Fixed to the front of a car engine, this part anchors a torsion spring and holds the hollow shaft on which a belt tensioner's arm swings. Heights are from the engine's face; angles run anticlockwise, seen from the front, from a 7 mm locating hole 21.5 mm off the axis. The shaft's 19 mm knurled spigot ends at 0.3 mm, and its 28.5 mm collar lands at 15 mm with 28 kN. The spring, of 6 mm wire and 44 mm outside, pushes its lower tang anticlockwise with 1.05 kN at 170° and 8.5 mm high; its bore shrinks to 31.2 mm, and a sleeve inside starts at 14.5 mm. The arm's cup starts at 31.5 mm, and its finger, 26° wide, 25.5 to 33 mm in radius and down to 25 mm, must stop centred at −125° and −75° under 60 N m. Expect road water, −40 to 120 °C and 200,000 a year.

Cup, stops and spring seat in one piece, 200,000 times a year, point to die-cast aluminium A380. Only the hub's face, the shaft's bore and the gate need cutting. The cup is 30 mm high with walls of about 2.5 mm, and six ribs stiffen the mounting face in place of a thick floor.

The hub, 28 mm across, takes the collar: 28,000 N / 302 mm² = 93 MPa, below the casting's yield of 160. A 6.8 mm peg enters the engine's hole; 60 N m puts 2.8 kN on it, or 78 MPa in shear.

The tang's slot opens toward the rim, so the die forms it without a slide. Water drains through the 1.5 mm gap between the cup's rim and the arm, toward which the bore widens. A boss thickens the wall round the slot. A quarter turn behind the tang, a saddle of 15.6 mm radius fits the wound coil's bore and takes its reaction; it ends at 14.5 mm, under the sleeve. Two rests follow the coil's helix.

An arched wall outside the cup holds a track 76° wide, which leaves the 26° finger its 50° of swing.

The model, in FreeCAD:

```python
"""Base."""

import FreeCAD as App
import Part
from FreeCAD import Vector
from math import acos, asin, atan2, cos, degrees, radians, sin, tan

CORE_DRAFT, LUG_DRAFT, POCKET_DRAFT = 1, 3, 8
EDGE, ROOT, BOSS_ROOT, SEAM = 0.5, 1, 0.8, 0.15  # edge radius, inside radii, step at a parting line
CUP_BORE_R, RIBS, RIB_W = 23, 6, 2.5
FACE_R, BAND_Z, BASE_H = 25, 27.5, 30
LAND_ANGLE, LAND_ARC, LAND_W = 20, 115, 1.2  # the gate's land, left by the trim die
FLOOR_Z, HUB_R, HUB_Z = 5, 14, 15
POCKET_IN_R, POCKET_OUT_R, POCKET_DEPTH, POCKET_CORNER = 12.5, 22.5, 2.5, 2
DRAIN_X, DRAIN_W, DRAIN_DEPTH = -15, 12, 1
PEG_D, PEG_L, PEG_X = 6.8, 6, 21.5  # for a 7 mm hole in the engine
SWING = 50
STOP_ANGLE = -100
FINGER_ARC = 26
STOP_R, STOP_Z, TRACK_Z, TRACK_CORNER = 30, 21.5, 24, 1.2
RAMP_TOP, RAMP_FOOT, STOP_EDGE, STOP_BLEND = 43, 74, 1.5, 2.5
FINGER_R = 33
FINGER_SEAM_Z = 34
RIM_Z = 31.5
TUBE_R = 13.7
WIRE, TANG_ANGLE, TANG_Z = 6, -17, 49.5
SLOT_W = 6.7
SLOT_CORNER = 2.5
ANCHOR_ANGLE, ANCHOR_Z, ANCHOR_DRAFT = -190, 8.5, 4  # the base's tang
BOSS_R, BOSS_ARC, BOSS_Z = 29, 48, 1.5  # thickens the wall round its slot
COIL_R = 19
FULL_TURNS = 6
BEND_R = 8
HOOK = degrees(asin(BEND_R / (COIL_R + BEND_R)))  # from the coil's end to its tang
LEG_R = (COIL_R + BEND_R) * cos(radians(HOOK))
WRAP = 360 * FULL_TURNS + TANG_ANGLE - ANCHOR_ANGLE - 2 * HOOK
PITCH = (TANG_Z - ANCHOR_Z) * 360 / WRAP
SADDLE_R, SADDLE_ANGLE, SADDLE_ARC, SADDLE_H = 15.6, 90, 70, 6  # fits the bore of the fully wound coil
REST_ANGLES, REST_GAP = (180 + TANG_ANGLE, 300 + TANG_ANGLE), 0.2  # from the tang
SPIGOT_D = 19
BUSH_R = 11
ORIGIN, Z_AXIS = Vector(0, 0, 0), Vector(0, 0, 1)
AT_ANCHOR = App.Placement(
    Vector(0, 0, ANCHOR_Z), App.Rotation(Z_AXIS, ANCHOR_ANGLE).multiply(App.Rotation(Vector(1, 0, 0), 180))
)


def lean(height, angle):
    return height * tan(radians(angle))


def polar(radius, angle):
    return radius * cos(radians(angle)), radius * sin(radians(angle))


def bend(centre, radius, start, end):
    """The first, middle and last point of a corner's arc, which runs between two directions."""
    arms = [polar(radius, angle) for angle in (start, (start + end) / 2, end)]
    return [(centre[0] + x, centre[1] + y) for x, y in arms]


def line(start, end):
    return Part.LineSegment(Vector(*start, 0), Vector(*end, 0)).toShape()


def arc(start, middle, end):
    return Part.Arc(Vector(*start, 0), Vector(*middle, 0), Vector(*end, 0)).toShape()


def edges_at(shape, z):
    """The edges that lie level at a height."""
    return [e for e in shape.Edges if all(abs(v.Z - z) < 1e-3 for v in e.Vertexes)]


def block(length, width):
    """A rectangle, as a function of its inset."""

    def outline(inset):
        x, y = length / 2 - inset, width / 2 - inset
        corners = [(-x, -y), (x, -y), (x, y), (-x, y), (-x, -y)]
        return Part.makePolygon([Vector(px, py, 0) for px, py in corners])

    return outline


def sector(inner, outer, middle, arc_angle, corner, webs=(0, 0)):
    """A rounded sector of a ring, as a function of its inset. Its ends may stand off from the radial lines by webs."""
    first, last = middle - arc_angle / 2, middle + arc_angle / 2
    r_in, r_out = inner + corner, outer - corner
    in_1, out_1 = [first + degrees(asin((webs[0] + corner) / r)) for r in (r_in, r_out)]
    in_2, out_2 = [last - degrees(asin((webs[1] + corner) / r)) for r in (r_in, r_out)]

    def outline(inset):
        radius = corner - inset
        a = bend(polar(r_in, in_1), radius, in_1 + 180, first + 270)
        b = bend(polar(r_out, out_1), radius, first - 90, out_1)
        c = bend(polar(r_out, out_2), radius, out_2, last + 90)
        d = bend(polar(r_in, in_2), radius, last + 90, in_2 + 180)
        return Part.Wire([
            arc(*a),
            line(a[2], b[0]),
            arc(*b),
            arc(b[2], polar(outer - inset, middle), c[0]),
            arc(*c),
            line(c[2], d[0]),
            arc(*d),
            arc(d[2], polar(inner + inset, middle), a[0]),
        ])

    return outline


def stop(inset):
    """The arched stop wall's outline, centred on +X: an arc with a ramp at each end."""
    top, foot = polar(STOP_R, RAMP_TOP), polar(FACE_R - 1, RAMP_FOOT)
    normal = degrees(atan2(top[0] - foot[0], foot[1] - top[1]))  # of the ramp
    reach = STOP_R * cos(radians(normal - RAMP_TOP))
    angle = normal - degrees(acos((reach - STOP_BLEND) / (STOP_R - STOP_BLEND)))
    corner = bend(polar(STOP_R - STOP_BLEND, angle), STOP_BLEND - inset, angle, normal)
    dx, dy = polar(inset, normal)
    x, y = foot[0] - dx, foot[1] - dy
    below = [(px, -py) for px, py in reversed(corner)]
    return Part.Wire([
        line((x, -y), below[0]),
        arc(*below),
        arc(below[2], (STOP_R - inset, 0), corner[0]),
        arc(*corner),
        line(corner[2], (x, y)),
        line((x, y), (x, -y)),
    ])


def drafted(outline, start, end, angle, blend=0):
    """The outline carried from z = start to end, narrowing by the draft angle, its far edges rounded."""
    near = outline(0).translated(Vector(0, 0, start))
    far = outline(lean(abs(end - start), angle)).translated(Vector(0, 0, end))
    prism = Part.makeLoft([near, far], True, True)
    if blend:
        prism = prism.makeFillet(blend, edges_at(prism, end))
    return prism


def tang_slot(depth, angle):
    """The slot for a tang that lies along X, open toward -Z. The tang hooks round its curved wall."""
    flare = lean(depth, angle)
    mouth = block(BEND_R + EDGE + 2 * flare, SLOT_W + WIRE / 2 + 2 * flare)
    post = (
        Part.makeCylinder(BEND_R - WIRE / 2, 3 * depth, Vector(0, 0, -1.5 * depth))
        .rotated(ORIGIN, Vector(1, 0, 0), -angle)
        .translated(Vector(LEG_R, -BEND_R, 0))
    )
    slot = (
        drafted(mouth, -depth, WIRE / 2, angle)
        .translated(Vector(LEG_R, SLOT_W / 2 - 3 * WIRE / 4, 0))
        .cut(post)
    )
    sides = [e for e in edges_at(slot, WIRE / 2) if abs(e.CenterOfMass.x - LEG_R) < 1]
    return slot.makeFillet(SLOT_CORNER, sides)


def coil_seat(floor):
    """Carries the end coil behind a tang: a saddle inside it takes the tang's reaction, and two rests follow its helix."""
    # They stand on the cup's floor, so far behind the tang
    saddle = sector(BUSH_R + 1, SADDLE_R + lean(floor, CORE_DRAFT), -SADDLE_ANGLE, SADDLE_ARC, STOP_EDGE)
    seat = [drafted(saddle, floor, -SADDLE_H, CORE_DRAFT, ROOT)]
    for angle in REST_ANGLES:
        top = WIRE / 2 + REST_GAP - PITCH * (angle - HOOK) / 360
        rest = drafted(block(2 * WIRE, RIB_W), floor, top, LUG_DRAFT, EDGE)
        seat.append(
            rest.translated(Vector((TUBE_R + CUP_BORE_R) / 2, 0, 0)).rotated(ORIGIN, Z_AXIS, -angle)
        )
    return Part.makeCompound(seat)


def seat_joint(edge):
    """Whether an edge is an arc where the top of a coil seat meets the hub or the cup's wall."""
    z = edge.CenterOfMass.z
    if not FLOOR_Z + ROOT < z < HUB_Z - EDGE / 2 or not isinstance(edge.Curve, Part.Circle):
        return False
    walls = HUB_R + lean(HUB_Z - z, LUG_DRAFT), CUP_BORE_R - lean(BASE_H - z, CORE_DRAFT)
    return any(abs(edge.Curve.Radius - wall) < 1e-3 for wall in walls)


bore, band = SPIGOT_D / 2, FACE_R + lean(BAND_Z, CORE_DRAFT)

# Cup and arched stop wall, with a band above the parting line
base = Part.makeCone(FACE_R, band, BAND_Z)
base = base.makeFillet(EDGE, edges_at(base, 0))
base = base.fuse(
    drafted(stop, BAND_Z, STOP_Z, LUG_DRAFT, STOP_EDGE).rotated(ORIGIN, Z_AXIS, STOP_ANGLE)
).removeSplitter()
base = base.makeFillet(STOP_BLEND, [
    e for e in edges_at(base, STOP_Z)
    if isinstance(e.Curve, Part.Circle) and FACE_R < e.Curve.Radius < band
])
rim_h = BASE_H - BAND_Z
rim = Part.makeCone(band + SEAM, band + SEAM - lean(rim_h, LUG_DRAFT), rim_h, Vector(0, 0, BAND_Z), Z_AXIS)
rim = rim.fuse(drafted(lambda inset: stop(inset - SEAM), BAND_Z, BASE_H, LUG_DRAFT)).removeSplitter()
ramp_foot = Vector(*polar(band, -RAMP_FOOT), BAND_Z)
rim = rim.makeFillet(
    STOP_BLEND - SEAM, [min(rim.Edges, key=lambda e: e.CenterOfMass.distanceToPoint(ramp_foot))]
)
rim = rim.makeFillet(EDGE, edges_at(rim, BASE_H))
base = base.fuse(rim.rotated(ORIGIN, Z_AXIS, STOP_ANGLE))
boss = sector(CUP_BORE_R, BOSS_R, ANCHOR_ANGLE, BOSS_ARC, STOP_BLEND)
base = base.fuse(drafted(boss, BAND_Z, BOSS_Z, CORE_DRAFT, ROOT))
land = sector(CUP_BORE_R, band + SEAM, LAND_ANGLE, LAND_ARC, EDGE)
base = base.fuse(drafted(land, BAND_Z, BAND_Z - LAND_W, LUG_DRAFT))

# Spring chamber, hub and shaft bore
profile = [
    (0, 0), (bore + EDGE, 0), (bore, EDGE), (bore, HUB_Z - EDGE), (bore + EDGE, HUB_Z),
    (HUB_R, HUB_Z), (HUB_R + lean(HUB_Z - FLOOR_Z, LUG_DRAFT), FLOOR_Z),
    (CUP_BORE_R - lean(BASE_H - FLOOR_Z, CORE_DRAFT), FLOOR_Z), (CUP_BORE_R, BASE_H), (0, BASE_H),
    (0, 0),
]
chamber = Part.Face(Part.makePolygon([Vector(x, 0, z) for x, z in profile])).revolve(ORIGIN, Z_AXIS, 360)
chamber = chamber.makeFillet(
    BOSS_ROOT, [min(edges_at(chamber, FLOOR_Z), key=lambda e: e.Curve.Radius)]  # floor to hub
)
chamber = chamber.makeFillet(
    ROOT, [max(edges_at(chamber, FLOOR_Z), key=lambda e: e.Curve.Radius)]  # floor to wall
)
base = base.cut(chamber)
seat = coil_seat(ANCHOR_Z - FLOOR_Z)
seat.Placement = AT_ANCHOR.multiply(seat.Placement)
base = base.fuse(seat)
base = base.makeFillet(EDGE, [e for e in base.Edges if seat_joint(e)])

# The slot for the lower tang and the finger's track
slot = tang_slot(RIM_Z - ANCHOR_Z, ANCHOR_DRAFT)
slot.Placement = AT_ANCHOR.multiply(slot.Placement)
track = sector(FACE_R - EDGE, FINGER_R + 1, STOP_ANGLE, SWING + FINGER_ARC, TRACK_CORNER)
base = base.cut(slot)
base = base.cut(drafted(track, FINGER_SEAM_Z, TRACK_Z, LUG_DRAFT, EDGE))

# Ribbed mounting face; one pocket is shallow and opens through the rim
pockets = []
for i in range(RIBS):
    webs = (PEG_D if i == 0 else RIB_W) / 2, (PEG_D if i == RIBS - 1 else RIB_W) / 2
    pockets.append(sector(POCKET_IN_R, POCKET_OUT_R, (i + 0.5) * 360 / RIBS, 360 / RIBS, POCKET_CORNER, webs))
drain = pockets.pop(RIBS // 2)
for pocket in pockets:
    base = base.cut(drafted(pocket, 0, POCKET_DEPTH, POCKET_DRAFT, ROOT))
# The pockets' mouths, not the circles round the axis
base = base.makeFillet(EDGE, [e for e in edges_at(base, 0) if e.CenterOfMass.Length > 1])
outlet = drafted(block(FACE_R, DRAIN_W), 0, DRAIN_DEPTH, POCKET_DRAFT).translated(
    Vector(DRAIN_X - FACE_R / 2, -(RIB_W + DRAIN_W) / 2, 0)
)
channel = drafted(drain, 0, DRAIN_DEPTH, POCKET_DRAFT).fuse(outlet).removeSplitter()
base = base.cut(channel.makeFillet(EDGE, edges_at(channel, DRAIN_DEPTH)))
peg_h = PEG_L + EDGE
peg = Part.makeCone(
    PEG_D / 2, PEG_D / 2 - lean(peg_h, LUG_DRAFT), peg_h, Vector(PEG_X, 0, EDGE), Vector(0, 0, -1)
)
peg = peg.makeFillet(EDGE, edges_at(peg, -PEG_L))
base = base.fuse(peg)

result = base
Part.show(result)
```
